Close the open outer end of a crop-spraying drone's arm.

- The arm is an aluminium tube, 50 x 30 mm outside with a 1.5 mm wall, outer corners of 1 mm radius and sharp inner corners, cut square.
- Rubber grommets stand on the tube's inner floor, starting 8.1 mm behind the cut end. The part must stop short of them.
- It goes in by hand and comes out again when a dealer draws a hose or lead through the arm.
- It must stay in under the motor's vibration and keep out spray mist. The arm drains elsewhere.
- People carry the drone by its arms, so the end must have no sharp edge.
- It lives in sun, farm chemicals and daily rinsing.
- Six go on each drone: 1,200 a year.

Fitting by hand, holding under vibration and coming out again call for a soft part that grips by its own spring. I mould it in TPU.

The spigot is 47.3 x 27.3 mm at its root, for a 47 x 27 mm opening, so it presses 0.15 mm on each side. Halfway along, a barb stands 0.4 mm proud of the tube's inner wall on each side and resists creeping out. Its slope faces inward, to ease it in. The spigot is hollow with walls about 2 mm thick, which lets it yield and keeps the moulding even. It is 8 mm deep and ends just before the grommets. The barb's corners have a 1 mm radius, which presses them 0.15 mm into the tube's sharp inner corners and seals them against mist. A radius of 2.2 mm would leave a gap of 0.35 mm in each, with only the cap's face, which nothing draws tight, over it.

The cap is 3 mm thick and 51 x 31 mm. Its corners have a 2 mm radius and the tube's only 1 mm, so a cap flush with the tube's sides would leave 0.4 mm of sharp cut edge bare at each corner, where a hand can meet it. At this size it covers the edge all round, with 0.5 mm to spare at the sides and 0.3 mm at the corners. Its outer rim is rounded 1 mm for the hand. The spigot has 1° of draft and the cap 3°.

CAD program (FreeCAD, mm):

```python
"""Arm plug."""

import math

import FreeCAD as App
import Part
from FreeCAD import Vector

ARM_W = 50
ARM_H = 30
ARM_WALL = 1.5
PLUG_T, PLUG_DEPTH, PLUG_WALL, PLUG_GRIP = 3, 8, 2, 0.15
PLUG_BARB, PLUG_BARB_H = 0.4, 2.5
PLUG_LAP = 0.5  # the cap stands out past the tube's sides, and covers its cut edge at the corners too


def rounded_rectangle(w, h, r, z):
    x, y = w / 2, h / 2
    up = Vector(0, 0, 1)
    return Part.Wire([
        Part.makeLine(Vector(-x + r, -y, z), Vector(x - r, -y, z)),
        Part.makeCircle(r, Vector(x - r, -y + r, z), up, 270, 360),
        Part.makeLine(Vector(x, -y + r, z), Vector(x, y - r, z)),
        Part.makeCircle(r, Vector(x - r, y - r, z), up, 0, 90),
        Part.makeLine(Vector(x - r, y, z), Vector(-x + r, y, z)),
        Part.makeCircle(r, Vector(-x + r, y - r, z), up, 90, 180),
        Part.makeLine(Vector(-x, y - r, z), Vector(-x, -y + r, z)),
        Part.makeCircle(r, Vector(-x + r, -y + r, z), up, 180, 270),
    ])


def tapered_block(w, h, r, z, amount, taper):
    """Rounded block from z to z + amount, narrowing by taper degrees on each side."""
    inset = abs(amount) * math.tan(math.radians(taper))
    start = rounded_rectangle(w, h, r, z)
    end = rounded_rectangle(w - 2 * inset, h - 2 * inset, r - inset, z + amount)
    return Part.makeLoft([start, end], True, True)


width, height = ARM_W - 2 * ARM_WALL + 2 * PLUG_GRIP, ARM_H - 2 * ARM_WALL + 2 * PLUG_GRIP

cap = tapered_block(ARM_W + 2 * PLUG_LAP, ARM_H + 2 * PLUG_LAP, 2, 0, PLUG_T, 3)
cap = cap.makeFillet(1, [e for e in cap.Edges if e.CenterOfMass.z > PLUG_T - 0.01])

plug = tapered_block(width, height, 2, 0, -PLUG_DEPTH, 1)
plug = plug.makeChamfer(0.8, [e for e in plug.Edges if e.CenterOfMass.z < -PLUG_DEPTH + 0.01])

barb = tapered_block(
    ARM_W - 2 * (ARM_WALL - PLUG_BARB),
    ARM_H - 2 * (ARM_WALL - PLUG_BARB),
    1,  # fills the tube's sharp inner corners
    -PLUG_DEPTH / 2,
    -PLUG_BARB_H,
    12,
)

hollow = tapered_block(width - 2 * PLUG_WALL, height - 2 * PLUG_WALL, 1.5, -PLUG_DEPTH, PLUG_DEPTH, 1)

result = cap.fuse(plug).removeSplitter().fuse(barb).removeSplitter().cut(hollow).removeSplitter()
Part.show(result)
```
